This is the moving half of a robot's elbow: it carries the forearm on the gear's output, with up to 57 N m. Measure from the joint's axis and middle plane, near side negative. The arm's plates leave ±30 mm, of which a separate 41 mm radius cap with a 64 mm spigot, held by four M3 screws on a 73 mm circle, takes the far side from 23 mm. The gear's fixed housing, 70 mm across, fills the near side; its output flange, 51 mm across with six M4 on a 36 mm circle, faces the far side at −1.5 mm. The input shaft's 13 × 5 mm bearing lies from −1 to 4 mm and must float 0.5 mm each way. The forearm's end seats 47 mm from the axis, with four M4 and two 4 mm dowels on a 29 mm circle. A cable with a 12 mm plug must pass from the cap's hollow centre into the forearm. Five a year.

Gear, bearing and forearm must stay true to each other, so I mill the drum from one block of 6061-T6. It is a 41 mm radius body running out to a flat nose for the forearm.

A 7 mm web divides it. On the near side a 72 mm pocket clears the gear's housing by 1 mm and leaves a 5 mm wall; a 3 mm deep seat centres the output flange. The web holds the flange's six screws and the shaft bearing, in a slip-fit seat 6 mm deep for its 5 mm width, which gives the float.

The far side is a 64 mm pocket. It takes the cap's spigot and leaves room for screw heads and for the cable to turn. Two crossing 16 mm holes lead from there through the nose, wide enough for the 12 mm plug.

With the nose at 47 mm, the forearm's M4 threads can be 8 mm deep, and the points of their drilled holes still end about 2 mm short of the gear pocket.

The model, in CadQuery:

```python
"""Elbow drum."""

from math import asin, atan2, cos, degrees, hypot, radians, sin
import cadquery as cq


def polar(r, angle, x=0, y=0):
    return x + r * cos(radians(angle)), y + r * sin(radians(angle))


def ring(pcd, count, start=0):
    return [polar(pcd / 2, start + 360 * k / count) for k in range(count)]


PITCH = {2.5: 0.45, 3: 0.5, 4: 0.7, 5: 0.8, 6: 1, 8: 1.25, 10: 1.5, 16: 2}
CLEARANCE = {2.5: 2.9, 3: 3.4, 4: 4.5, 5: 5.5, 6: 6.6, 8: 9, 16: 16.5}
BEARINGS = {"686": (6, 8.2, 13, 5), "688": (8, 10.6, 16, 5), "6801": (12, 14.9, 21, 5), "6805": (25, 28.8, 37, 7), "6004": (20, 27, 42, 12)}  # bore, inner ring, outside, width
LEAD_IN, PRESS = 0.5, 0.02  # interference of pins
GEARS = {25: (85, 37, 62, 77, 4, 44, 5), 20: (70, 30, 51, 62, 4, 36, 4), 17: (62, 26, 44, 55, 3, 30, 4)}
GEAR_PILOT = 1.5
FLANGE_PILOT = 3
END_FLOAT, SLIP = 0.5, 0.01
ARM_Y = 30
PLUG_HOLE = 16
ELBOW_R, ELBOW_HALF, ELBOW_NOSE, ELBOW_ROOM, ELBOW_CAP_T, ELBOW_CAP_HOLES = 41, 29, 47, 64, 6, ring(73, 4, 45)
PLUG_HOLES = ring(29, 4, 45)
PLUG_DOWELS = ring(29, 2)
PLUG_DOWEL_SEAT = 6
ELBOW_WAY_Z = 5.5


def hole_tool(kind, size, depth):
    """drilled (to a point), reamed: size is the diameter. blind (tapped): size is the metric thread."""
    r = size / 2
    wall = [(0, 0), (r, 0), (r, -depth)]
    if kind == "drilled":
        wall += [(0, -depth - 0.6 * r)]
    else:
        core, bottom = (r - PITCH[size] / 2, depth + 2 * PITCH[size]) if kind == "blind" else (r - 0.05, depth + 1.2)
        wall += [(core, -depth), (core, -bottom), (0, -bottom - 0.6 * core)]
    return cq.Workplane("XZ").polyline(wall).close().revolve(360, (0, 0, 0), (0, 1, 0)).val()


def holes(body, kind, size, plane, points, depth):
    tool = hole_tool(kind, size, depth)
    return body.copyWorkplane(plane).pushPoints(points).cutEach(lambda loc: tool.moved(loc), True)


def flange_holes(size):
    return ring(GEARS[size][5], 6, 30)


def gear_top(size, inner):
    """How far the output flange stands past the arm's middle plane, for a plate whose inner face is inner from it."""
    return GEARS[size][1] - GEAR_PILOT - inner


ELBOW_WEB = 7


def nosed(plane, r, nose, half):
    """A circle that runs out along its tangents to a flat at x = nose."""
    touch = degrees(atan2(half, nose)) + 90 - degrees(asin(r / hypot(nose, half)))
    return (
        plane.moveTo(*polar(r, touch))
        .threePointArc((-r, 0), polar(r, -touch))
        .lineTo(nose, -half)
        .lineTo(nose, half)
        .close()
    )


ELBOW_END = ELBOW_HALF - ELBOW_CAP_T

top = gear_top(20, ARM_Y)
web_top = top + ELBOW_WEB

drum = nosed(cq.Workplane("XY", origin=(0, 0, -ELBOW_HALF)), ELBOW_R, ELBOW_NOSE, 21).extrude(ELBOW_HALF + ELBOW_END)

# the gear's room and pilot, the bearing's seat and relief, and the room above the web
gear_r = GEARS[20][0] / 2 + 1
pilot_r = (GEARS[20][2] + 0.04) / 2
_, inner, outside, width = BEARINGS["686"]
seat_r = (outside + SLIP) / 2
seat_end = top + width + 2 * END_FLOAT
relief_r = round((inner + outside) / 2) / 2
room_r = ELBOW_ROOM / 2
bore = (
    cq.Workplane("XZ")
    .polyline([
        (0, -ELBOW_HALF),
        (gear_r, -ELBOW_HALF),
        (gear_r, top - FLANGE_PILOT),
        (pilot_r + LEAD_IN, top - FLANGE_PILOT),
        (pilot_r, top - FLANGE_PILOT + LEAD_IN),
        (pilot_r, top),
        (seat_r + LEAD_IN, top),
        (seat_r, top + LEAD_IN),
        (seat_r, seat_end),
        (relief_r, seat_end),
        (relief_r, web_top),
        (room_r, web_top),
        (room_r, ELBOW_END - LEAD_IN),
        (room_r + LEAD_IN, ELBOW_END),
        (0, ELBOW_END),
    ])
    .close()
    .revolve(360, (0, 0, 0), (0, 1, 0))
)
drum = drum.cut(bore)

web = cq.Workplane("XY", origin=(0, 0, web_top))
end = cq.Workplane("XY", origin=(0, 0, ELBOW_END))
nose = cq.Workplane("YZ", origin=(ELBOW_NOSE, 0, 0))

drum = drum.copyWorkplane(web).pushPoints(flange_holes(20)).hole(CLEARANCE[4], ELBOW_WEB)
drum = holes(drum, "blind", 3, end, ELBOW_CAP_HOLES, 8)
drum = holes(drum, "blind", 4, nose, PLUG_HOLES, 8)
drum = holes(drum, "reamed", 4 - PRESS, nose, PLUG_DOWELS, PLUG_DOWEL_SEAT + 0.5)
drum = drum.copyWorkplane(end).pushPoints([(ELBOW_ROOM / 2 - 1, 0)]).hole(PLUG_HOLE, ELBOW_END)  # the wrist's plug turns here into the forearm
drum = holes(drum, "drilled", PLUG_HOLE, nose, [(0, ELBOW_WAY_Z)], 17)

result = drum
```
